Background: in a very low gripper, the piston's rod has a bearing only 8.6 mm long. When one jaw meets the work before the others, the rod is pushed sideways, and the piston has to help guide it.

Requirements:
- 60 mm hard-anodised bore, 6.9 bar on either side in turn, 8.4 mm stroke, 1,950 N.
- Lower stop: a flat cap. Upper stop: a hub 25 mm across, 8 mm above the piston's lower stop face when they touch. Round the hub, the roof is 2.2 mm higher, out to 59.8 mm.
- Rod: 16 mm, M6 thread, with a 2.5 mm pin standing 2 mm out on radius 5.6.
- Bolt from below: M6 x 16, 4 mm head, over a washer 11 x 1 mm. The cap has room for it 14 mm across and 4.2 mm deep.
- Two 6 x 4 mm magnets, 40° either side of the pin, for outside switches.
- 500 pieces a year.

Guiding needs a tall rim, but the stops are only 8 mm apart. The free space round the hub solves that: the rim is 8.3 mm tall and stands 1 mm above the upper stop face, which lies in a 27 mm dish.

The rim holds two grooves. The lower one takes a split PTFE band, 2.4 mm wide, that stands out to 59.9 mm. The rim itself is 59.6 mm across, so the band touches the bore and the aluminium doesn't. Above it sits an O-ring of 2.5 mm cord, squeezed 12 %.

Underneath, a 26 mm boss 0.7 mm high is the lower stop and lets air in. Socket and washer recess are 1.5 mm deep each, which leaves a 5 mm hub and 10 mm of thread for the bolt.

It is turned from 7075-T6 for the sake of that thin hub, drilled for magnets and pin, and hard anodised.

The part in build123d (millimetres):

```python
"""Piston C."""

import math
from collections import namedtuple
from build123d import *

PIPE = 9.728  # G1/8, ISO 228
PITCH = {2: 0.4, 2.5: 0.45, 3: 0.5, 4: 0.7, 5: 0.8, 6: 1, 8: 1.25, PIPE: 0.907}  # ISO 261 coarse, and the pipe thread
CORE = {2: 1.6, 2.5: 2.05, 3: 2.5, 4: 3.3, 5: 4.2, 6: 5, 8: 6.8, PIPE: 8.8}  # tap drills
GLAND = {1.5: (1.2, 2), 2: (1.72, 2.65), 2.5: (2.2, 3.15)}  # O-ring cord: groove depth from the mating face, width; 1.5 is static, the others slide
DRILL_POINT = 140
REAM_STOCK, REAM_RUNOUT = 0.2, 0.6
LEAD, BREAK = 0.5, 0.3  # lead-in chamfers, broken edges
RAMP = 0.9  # the length of a 30 degree lead-in for an O-ring
PISTON_PLAY = 0.15
SLIP = 0.03
Hole = namedtuple("Hole", "kind d depth through mouth seat point", defaults=(False, 0, None, DRILL_POINT))
WEDGE_PIN = (2.5, 6)
WEDGE_PIN_IN = 4
GLUE_GAP = 0.1  # round and over a magnet
PISTON_PIN_HOLE = Hole("ream", WEDGE_PIN[0] + SLIP, WEDGE_PIN[1] - WEDGE_PIN_IN + 0.3, mouth=BREAK)


class Band:
    """A split PTFE guide band under a piston's seal: it takes the side load, and the rim stays clear of the bore."""
    width, thick, gap = 2.4, 1.5, 2
    groove_w, groove_depth = 2.5, 1.55  # ISO 10766
    rim_t, rim_play, z, seal_z = 8.3, 0.4, 2.15, 5.8  # heights count from the rim's lower face


class Piston60:
    bore, rod, bolt, bolt_l = 60, 16, 6, 16
    height, boss, boss_d = 8, 1, 26  # the bosses are the end stops, and let the air under the faces
    face, seal_z = height - boss, height / 2
    socket, recess, recess_d = 1.5, 1.5, 12  # for the rod's end; for the bolt's sealing washer
    clear_d, pin_r = 6.6, 5.6
    magnet, magnet_r, magnets = (6, 4), 23.7, (-36, 36)  # 5 mT or more at the switch grooves
    seal, rod_seal = (55, 2.5), (16, 2)


class PistonC(Piston60):
    """C is too low for a long rod bearing, so its piston is the second guide; the rim stands round the upper stop."""
    boss, dish_d = 0.7, 27
    face, seal_z = boss + Band.rim_t, boss + Band.seal_z
    magnets = (-40, 40)


def polar(r, angle):
    return r * math.cos(math.radians(angle)), r * math.sin(math.radians(angle))


def ring_of(r, angles):
    return [polar(r, a) for a in angles]


def outline(points, plane=Plane.XY):
    """A polygon; a third number on a corner rounds it."""
    with BuildSketch(plane) as sketch:
        Polygon(*[p[:2] for p in points], align=None)
        for p in points:
            if len(p) == 3:
                fillet(sketch.vertices().sort_by_distance((p[0], p[1], 0))[0], p[2])
    return sketch.sketch


def section(points):
    """Half section (r, z) of a turned piece."""
    return outline(points, Plane.XZ)


def groove(root_r, open_r, z, width, ramps=(0, 0)):
    """ramps: how deep a lead-in cuts the lower and the upper edge, where an O-ring has to pass them."""
    points = []
    for side, ramp in zip((-1, 1), ramps):
        edge = z + side * width / 2
        mouth = [(open_r + math.copysign(ramp, root_r - open_r), edge)] if ramp else []
        points += [(root_r, edge), *mouth, (open_r, edge + side * ramp * RAMP / LEAD)][::-side]
    return section(points)


def outer_gland(bore, ring, z):
    """Root radius, mouth radius, middle and width of an O-ring groove on a piston or spigot."""
    depth, width = GLAND[ring[1]]
    return bore / 2 - depth, bore / 2, z, width


def pilot_drill(hole):
    """Diameter and full-diameter depth of the drill that goes first."""
    if hole.kind == "tap":
        return CORE[hole.d], hole.depth + (0 if hole.through else 3 * PITCH[hole.d])
    if hole.kind == "ream":
        return round(hole.d - REAM_STOCK, 1), hole.depth + (0 if hole.through else REAM_RUNOUT)
    return hole.d, hole.depth


def point_of(d, angle=DRILL_POINT):
    return d / 2 / math.tan(math.radians(angle / 2))


def cutter(hole):
    """The room that a hole takes, from just above z = 0 downward."""
    r, (d, depth) = hole.d / 2, pilot_drill(hole)
    z = -hole.seat[1] if hole.seat else 0
    rim = hole.seat[0] / 2 if hole.seat else r + hole.mouth
    points = [(0, BREAK), (rim, BREAK)] + ([(rim, z)] if hole.seat else [])
    points += [(r + hole.mouth, z), (r, z - hole.mouth)] if hole.mouth else [(r, z)] if hole.seat else []
    points += [(r, -hole.depth)]
    if depth > hole.depth:
        points += [(d / 2, -hole.depth), (d / 2, -depth)]
    points += [(0, -depth - (0 if hole.through or hole.kind == "flat" else point_of(d, hole.point)))]
    with BuildPart() as room:
        revolve(section(points), Axis.Z)
    return room.part


def holes(hole, points, z, from_below=False):
    """A pattern of upright holes that start at height z."""
    tool = cutter(hole)
    return [Pos(x, y, z) * Rot(X=180 * from_below) * tool for x, y in points]


def banded_rim(bore, z):
    r, top = (bore - Band.rim_play) / 2, z + Band.rim_t
    return [(r - BREAK, z), (r, z + BREAK), (r, top - BREAK), (r - BREAK, top)]


def band_groove(bore, rim_z):
    return bore / 2 - Band.groove_depth, bore / 2, rim_z + Band.z, Band.groove_w


def piston_outside(p):
    r, boss = (p.bore - PISTON_PLAY) / 2, p.boss_d / 2
    plain = [(r - LEAD, p.boss), (r, p.boss + LEAD), (r, p.face - LEAD), (r - LEAD, p.face), (boss, p.face), (boss, p.height)]
    return [(boss, 0), (boss, p.boss)] + (banded_rim(p.bore, p.boss) if p is PistonC else plain)


def piston_bore(p):
    r, z = p.rod / 2, p.height - p.socket
    dish = [(p.dish_d / 2, p.face), (p.dish_d / 2, p.height)] if p is PistonC else []
    seat = [(p.recess_d / 2, p.recess), (p.recess_d / 2, 0)] if p.recess else []
    return dish + [(r + BREAK, p.height), (r, p.height - BREAK), (r, z), (p.clear_d / 2, z), (p.clear_d / 2, p.recess)] + seat


def piston_grooves(p):
    return [outer_gland(p.bore, p.seal, p.seal_z)] + ([band_groove(p.bore, p.boss)] if p is PistonC else [])


def magnet_hole(p):
    return Hole("flat", p.magnet[0] + GLUE_GAP, p.magnet[1] + GLUE_GAP)


def piston_pattern(p):
    return [(p.face, magnet_hole(p), ring_of(p.magnet_r, p.magnets)), (p.height - p.socket, PISTON_PIN_HOLE, [(p.pin_r, 0)])]


p = PistonC

with BuildPart() as disc:
    revolve(section(piston_outside(p) + piston_bore(p)), Axis.Z)
    for sizes in piston_grooves(p):
        revolve(groove(*sizes), Axis.Z, mode=Mode.SUBTRACT)
    for z, hole, points in piston_pattern(p):
        add(holes(hole, points, z), mode=Mode.SUBTRACT)

result = disc.part
```
